The skirt closes a robotic mower below its top shell, from the nose back to y = -58. Datum: the ground under the rear axle, nose toward -y. The shell's rim reaches x = ±200 and is 120 mm high at y = -325, 148 at -190, 151 at -146 and 178 at -108, with a step up to 135 at the nose within x = ±78, which falls to 127 at ±90 and runs out near ±148. Its bosses take 3.5 mm screws from below at (±29.2, -381, 136), (±150, -343, 121), (±180, -245, 139) and (±164, -152, 152). A bumper that moves 4 mm has 6 mm posts at x = ±96 and pins at ±160, all at z = 102; its stop cups, 11 to 14 mm across, bear at y = -384 with up to 140 N. Switches of 8 mm sit at x = ±68, z = 113. Side bars, 98 × 11 mm, centre on y = -254, z = 122, tilted 9°, with screws 60 mm apart. Inside the skirt the casters swing within 68 mm of (±108, -300), below z = 93. Between its rear ends the chassis reaches x = ±97 as far back as y = -83 and ±90 from there on, up to z = 147, and ±81 above; the wheels stand behind it from y = -100, at x = ±145 to ±196. Grass must pass under the nose. Outdoors; 60,000 yearly.

It is a long, thin wall in full sun that gets knocked, so it is ASA, injection moulded, 3 mm thick in the ledge and behind bumper and bars, and 3.3 mm in the sides. At their crease, at z = 78, the sides swell to about 4.4 mm, which sets the cooling time; from there they thin to 1.9 mm at the hem. The sides lean in by 3° toward the top, which gives the draft. Under the shell's rim the wall turns inward as a ledge up to 30 mm deep; the ledge stiffens the open shape and carries the eight screw pads.

Behind the bumper the wall steps back 9 mm. Each post has a flat bay at y = -384, where spring and stop cup land square: 140 N on 59 mm² is 2.4 MPa; a hard blow is to be tested. The posts pass round 6.8 mm holes, the outer pins slots 9.8 mm wide, so the band can rock. The side bars sit 3 mm deep in recesses.

An arch under the nose lets the grass in. Nine fins across it, 19.5 mm apart, leave gaps of about 17 mm, and a cross rib behind them makes a hand hold. The holes across the pull need three slides in the mould.

The part in build123d (millimetres):

```python
"""Skirt."""

import functools
import math
from build123d import *

STOUT = 3.0  # wall of the skirt; its sides have 0.3 more
HEAVY = 3.5  # thickness under the heads of the shell's screws
RIB = 1.8
DRAFT = 1.0
BIG, SMALL = 3.5, 2.9  # thread-forming screws, ISO 7049 ST3.5 and ST2.9
CLEAR = {BIG: 4.2, SMALL: 3.6}
BOSS = {BIG: 7.2, SMALL: 6.0}
ROOT = 1.0  # radius at the roots of fins and hand hold; between walls it is half the wall
SEAM = [(-450, 118.5), (-325, 120, 150), (-190, 148, 100), (-146, 151, 30), (-108, 178, 40), (-14, 190, 6), (-9, 212, 6), (79, 226, 4), (90, 211, 6), (160, 211)]  # y, z of the shell's rim
NOSE_STEP = [(180, 100), (180, 115), (90, 127), (78, 135)]  # x, z
NOSE_RAMP = [(-450, 140), (-345, 140), (-315, 110)]  # y, z; the step runs out behind the skirt's ledge
PLAN = [(100, -400, 90), (186.5, -347, 62), (204, -155, 45), (112, -104, 40), (95, -40), (95, 0)]  # of the skirt, at PLAN_Z
PLAN_Z, SKIRT_LEAN, BELT_Z, HEM_Z, SKIRT_END = 120, 3, 78, 61, -58
LEDGE = 30
SKIRT_SCREWS = [(29.2, -381), (150, -343), (180, -245), (164, -152)]
BUMPER_EDGE = [(230, 83), (96, 83, 14), (74, 104, 12)]  # x, z of the band's lower edge
BUMPER_END = [(-460, 60), (-376, 60), (-319, 94, 25), (-313, 150), (-460, 150)]  # y, z
BUMPER_SEAT = 9
BUMPER_POST, BUMPER_PIN, BUMPER_SWITCH, BUMPER_SWITCH_D = (96, 102), (160, 102), (68, 113), 8  # x, z
BUMPER_BAY_Y = -384
BUMPER_PIN_Y = -345
BUMPER_SWITCH_Y = -388
COMB_ARCH = [(112, 52), (80, 88, 14)]  # x, z
COMB_FINS, COMB_PITCH = 9, 19.5
GRIP_Y = -373  # hand hold under the nose
COMB_FIN = [(-404, 140), (-404, 77), (-386, 60, 3), (-374, 60, 3), (-372, 140)]  # y, z; it runs up inside the nose as a rib
CORNER_RIBS = [(110, -387), (135, -372), (160, -355)]
BAR_RECESS = [(-310, 150), (-306, 107, 6), (-203, 124, 8), (-188, 160)]  # y, z
BAR_AT = (-254, 122)
BAR_TILT = 9
BAR_SEAT = 3
BAR_SCREWS = 60
ALONG_X = Plane.YZ  # sketches in y, z; heights are x
ALONG_Y = Plane.XZ  # sketches in x, z; heights are -y


def tan(degrees):
    return math.tan(math.radians(degrees))


def both(half):
    """A half outline or a list of places, and its mirror image in x."""
    return [*half, *((-p[0], *p[1:]) for p in reversed(half) if p[0])]


def oblong(width, height, radius=0, at=(0, 0)):
    return [(at[0] + i * width / 2, at[1] + j * height / 2, radius) for i, j in ((1, -1), (1, 1), (-1, 1), (-1, -1))]


def outline(corners, z=0, grow=0):
    """The closed wire through corners (x, y, radius), moved outward by grow."""
    points = [Vector(c[0], c[1], z) for c in corners]
    hand = math.copysign(1, sum(a.cross(b).Z for a, b in zip(points, points[1:] + points[:1])))
    stops = []
    for k, p in enumerate(points):
        a, b = (p - points[k - 1]).normalized(), (points[(k + 1) % len(points)] - p).normalized()
        turn = math.atan2(a.cross(b).Z, a.dot(b))
        p += Vector(a.Y + b.Y, -a.X - b.X) * (hand * grow / (1 + a.dot(b)))
        if len(corners[k]) > 2 and corners[k][2]:
            r = max(corners[k][2] + grow * hand * math.copysign(1, turn), 0.3)
            leg = r * abs(math.tan(turn / 2))
            stops.append((p - a * leg, p + (b - a).normalized() * (r / math.cos(turn / 2) - r), p + b * leg))
        else:
            stops.append((p,))
    edges = []
    for here, there in zip(stops, stops[1:] + stops[:1]):
        edges += [Edge.make_three_point_arc(*here)] if len(here) > 1 else []
        edges.append(Edge.make_line(here[-1], there[0]))
    return Wire(edges)


def stack(*levels, at=Plane.XY):
    """A ruled solid through levels (corners, z, grow)."""
    return at * Solid.make_loft([outline(*level) for level in levels], ruled=True)


def prism(corners, z0, z1, grow=0, draft=DRAFT, at=Plane.XY):
    """An outline at z0, drawn to z1 with its sides leaning in by draft."""
    if not draft:
        return at * Solid.extrude(Face(outline(corners, z0, grow)), (0, 0, z1 - z0))
    return stack((corners, z0, grow), (corners, z1, grow - abs(z1 - z0) * tan(draft)), at=at)


def across(profile, grow=0, reach=320):
    """A side view (y, z), drawn right across the product."""
    return prism(profile, -reach, reach, grow, 0, ALONG_X)


def under(line, grow=0):
    """All that lies below a line (y, z) of the side view."""
    return across([*line, (line[-1][0], -100), (line[0][0], -100)], grow)


def turned(profile, xy=(0, 0), at=Plane.XY):
    """A section (r, z, corner radius) revolved about the upright through xy."""
    return at * (Pos(*xy) * Solid.revolve(Plane.XZ * Face(outline(profile)), 360, Axis.Z))


def post(d, z0, z1, xy=(0, 0), draft=0, at=Plane.XY):
    """A round pin or hole of diameter d at z1, widening toward z0 by draft."""
    return turned([(0, z0), (d / 2 + abs(z1 - z0) * tan(draft), z0), (d / 2, z1), (0, z1)], xy, at)


def rib(a, b, root, tip, thick=RIB, at=Plane.XY):
    """A drafted rib from a to b, as thick as given at half its height."""
    way = (Vector(*b) - Vector(*a)).normalized()
    side = Vector(-way.Y, way.X) * thick / 2
    corners = [(p.X, p.Y) for p in (Vector(*a) - side, Vector(*b) - side, Vector(*b) + side, Vector(*a) + side)]
    return prism(corners, root, tip, abs(tip - root) * tan(0.6) / 2, 0.6, at)


def other_side(*shapes):
    return [shape.mirror(Plane.YZ) for shape in shapes]


def paired(*shapes):
    return [*shapes, *other_side(*shapes)]


def common(first, *others):
    """What all the solids share."""
    for other in others:
        first = Compound((first & other).solids())
    return first


def cut(*shapes):
    add([solid for shape in shapes for solid in shape.solids()], mode=Mode.SUBTRACT)


def join(*shapes):
    add([solid for shape in shapes for solid in shape.solids()])


def corners_of(shape, hollow=True):
    """The edges at which two faces meet at a sharp angle: a shape's inside corners, or else its outside ones."""
    first, found = {}, []
    for face in shape.faces():
        for edge in face.edges():
            if edge in first:
                here, there = face.normal_at(edge @ 0.5), first[edge].normal_at(edge @ 0.5)
                if here.get_angle(there) > 50 and (here.cross(there).dot(edge % 0.5) < 0) == hollow:
                    found.append(edge)
            first[edge] = face
    return found


def at_height(edges, low, high=None):
    """Those edges whose middle lies at one height, or between two."""
    return [edge for edge in edges if low - 0.01 < (edge @ 0.5).Z < (high or low) + 0.01]


def between(line, at):
    """The second value of a line of points where the first is as given."""
    a, b = next((a, b) for a, b in zip(line, line[1:]) if at <= b[0] or b is line[-1])
    return a[1] + (b[1] - a[1]) * (at - a[0]) / (b[0] - a[0])


@functools.cache
def below_seam(drop=0):
    """All that lies under the shell's rim, lowered by drop."""
    return under(SEAM, -drop) + common(prism(both(NOSE_STEP), 440, 310, -drop - 0.4, -0.6, ALONG_Y), under(NOSE_RAMP, -drop))


def skirt_body(depth, z0=40, z1=200):
    """The skirt's leaning outline as a solid, so far under its surface."""
    return prism(both(PLAN), z0, z1, (PLAN_Z - z0) * tan(SKIRT_LEAN) - depth, SKIRT_LEAN)


def on_wall(a, b, y, z, z0, lean, depth=0):
    """The plane on the +x wall that runs from a to b at height z0 and leans in: z points out of it, y up it."""
    along = Vector(b[0] - a[0], b[1] - a[1]).normalized()
    out = Vector(along.Y, -along.X)
    normal = (out + Vector(0, 0, tan(lean))).normalized()
    point = Vector(a[0], a[1], z) + along * ((y - a[1]) / along.Y) - out * ((z - z0) * tan(lean) + depth)
    return Plane(point, x_dir=along, z_dir=normal)


BAR_SEAT_PLANE = on_wall(PLAN[1], PLAN[2], *BAR_AT, PLAN_Z, SKIRT_LEAN, BAR_SEAT)
BAR_PLANE = Plane(BAR_SEAT_PLANE.location * Rot(0, 0, BAR_TILT))


def skirt_seat_z(x, y):
    """Flat top of the skirt's pad under a boss of the shell."""
    return math.ceil(NOSE_STEP[-1][1] if abs(x) < NOSE_STEP[-1][0] else between(SEAM, y + 6)) + 1


def bumper_zone(grow, draft=0):
    """The reach of the bumper band, seen from the front and from the side."""
    front = prism(both([(230, 170), *BUMPER_EDGE]), 300, 430, grow + 105 * tan(draft), draft, ALONG_Y)
    return common(front, across(BUMPER_END, grow))


KEEPER_Y = BUMPER_BAY_Y + STOUT + 0.1


def bumper_recess(wall=0):
    """The skirt steps back behind the bumper, and has a flat bay for each spring."""
    x, z = BUMPER_POST
    bay = prism(oblong(18, 40, 2, (x, BUMPER_BAY_Y - 20)), z - 30, z + 40, wall - 0.24, -0.6)
    return bumper_zone(1.5 + wall) - skirt_body(BUMPER_SEAT + wall).cut(*paired(bay))


def bar_zone(grow):
    return common(across(BAR_RECESS, grow), prism(oblong(100, 300, 0, (210, -250)), 60, 200, draft=0))


def comb_arch():
    return prism(both(COMB_ARCH), 430, 365, 0, 0, ALONG_Y)


def skirt_end():
    return prism(oblong(400, 100, 0, (0, SKIRT_END + 50)), 40, 210)


def skirt_room(wall):
    """The inside of the skirt, which steps in behind the bumper and the side bars."""
    levels = [(40, 105, 0.6), (105, 105, 0), (200, 105, -SKIRT_LEAN)]
    body = stack(*((both(PLAN), z, (PLAN_Z - knee) * tan(SKIRT_LEAN) - wall - 0.3 + abs(z - knee) * tan(lean)) for z, knee, lean in levels))
    room = common(body, below_seam(wall + 0.3))
    return room.cut(bumper_recess(wall), *paired(bar_zone(wall) - skirt_body(BAR_SEAT + wall)))


def skirt_pins():
    """Holes across the pull, for the bumper's posts, pins and switches and for the screws of the bars."""
    bars = [post(4.4, p.X - 5, 260, (p.Y, p.Z), at=ALONG_X) for p in (BAR_PLANE.from_local_coords((s * BAR_SCREWS / 2, 0, -STOUT / 2)) for s in (-1, 1))]
    hole = BOSS[SMALL] + 0.8
    front = [post(hole, -KEEPER_Y - 1, 460, BUMPER_POST, at=ALONG_Y), post(BUMPER_SWITCH_D + 0.1, -BUMPER_SWITCH_Y - 1, 460, BUMPER_SWITCH, at=ALONG_Y),
             prism(oblong(hole + 3, hole, 3, BUMPER_PIN), -BUMPER_PIN_Y, 460, 0, 0, ALONG_Y)]
    return paired(*front), bars


belt = (PLAN_Z - BELT_Z) * tan(SKIRT_LEAN)
with BuildPart() as skirt:
    join(stack((both(PLAN), HEM_Z, belt - 2.4), (both(PLAN), BELT_Z, belt), (both(PLAN), 200, (PLAN_Z - 200) * tan(SKIRT_LEAN))))
    add(below_seam(0.3), mode=Mode.INTERSECT)
    cut(bumper_recess(), *paired(bar_zone(0) - skirt_body(BAR_SEAT)))
    fillet([edge for edge in corners_of(skirt.part) if (edge @ 0.5).Y < BAR_RECESS[0][0] and skirt_body(LEDGE).distance_to(edge @ 0.5) > 1], STOUT / 2)  # behind the bumper
    fillet([edge for edge in corners_of(skirt.part) if BAR_RECESS[0][0] < (edge @ 0.5).Y < BAR_RECESS[-1][0]], ROOT / 2)  # what the side bars leave room for
    # Inside, each run of corners between wall, steps and ledge is rounded
    room, opening = skirt_room(STOUT).solid(), prism(both(PLAN[:4] + [(60, -112)]), 100, 210, -LEDGE, 0)
    runs = [edge for edge in at_height(corners_of(room, hollow=False), HEM_Z, between(SEAM, SKIRT_END)) if edge.length > 25 and not opening.is_inside(edge @ 0.5)]
    cut(room.fillet(STOUT / 2, runs), opening)
    cut(prism(oblong(174, 200, 0, (0, -60)), 40, 210, draft=0), skirt_end(), comb_arch())
    reach = common(across(COMB_FIN), skirt_room(1.3) + common(comb_arch(), skirt_body(0.1)))
    for k in range(COMB_FINS):
        x = (k - (COMB_FINS - 1) / 2) * COMB_PITCH
        join(common(reach, rib((x, -420), (x, -365), 136, 55, 2.4)))
    join(rib((-2 * COMB_PITCH, GRIP_Y), (2 * COMB_PITCH, GRIP_Y), NOSE_STEP[-1][1] - 2, COMB_ARCH[1][1], 3))
    # Inside the nose, fins and hand hold have a radius at their roots
    last = (COMB_FINS - 1) / 2 * COMB_PITCH
    roots = [edge for edge in corners_of(skirt.part) if (edge @ 0.5).Y < GRIP_Y and abs((edge @ 0.5).X) < last + 2]
    fillet([edge for edge in roots if (edge @ 0.5).Z > (COMB_ARCH[1][1] + 1 if abs((edge @ 0.5).X) < last else BUMPER_EDGE[2][1])], ROOT)
    for x, y in CORNER_RIBS:
        root = outline(both(PLAN), BELT_Z, belt).distance_to_with_closest_points((x, y, BELT_Z))[1]
        out = (root - Vector(x, y, BELT_Z)).normalized()
        join(*paired(rib(tuple(root - out * 3)[:2], tuple(root + out * 1.2)[:2], BELT_Z, HEM_Z - 1, 2.4)))
    for x, y in both(SKIRT_SCREWS):
        top = skirt_seat_z(x, y)
        join(post(12.5, top - 9, top, (x, y), 2) - below_seam(2))
        cut(post(8, top - 15, top - HEAVY, (x, y), 2), post(CLEAR[BIG], top - 5, top + 1, (x, y)))
    front, side = skirt_pins()
    cut(*front, *paired(*side))

result = skirt.part
```
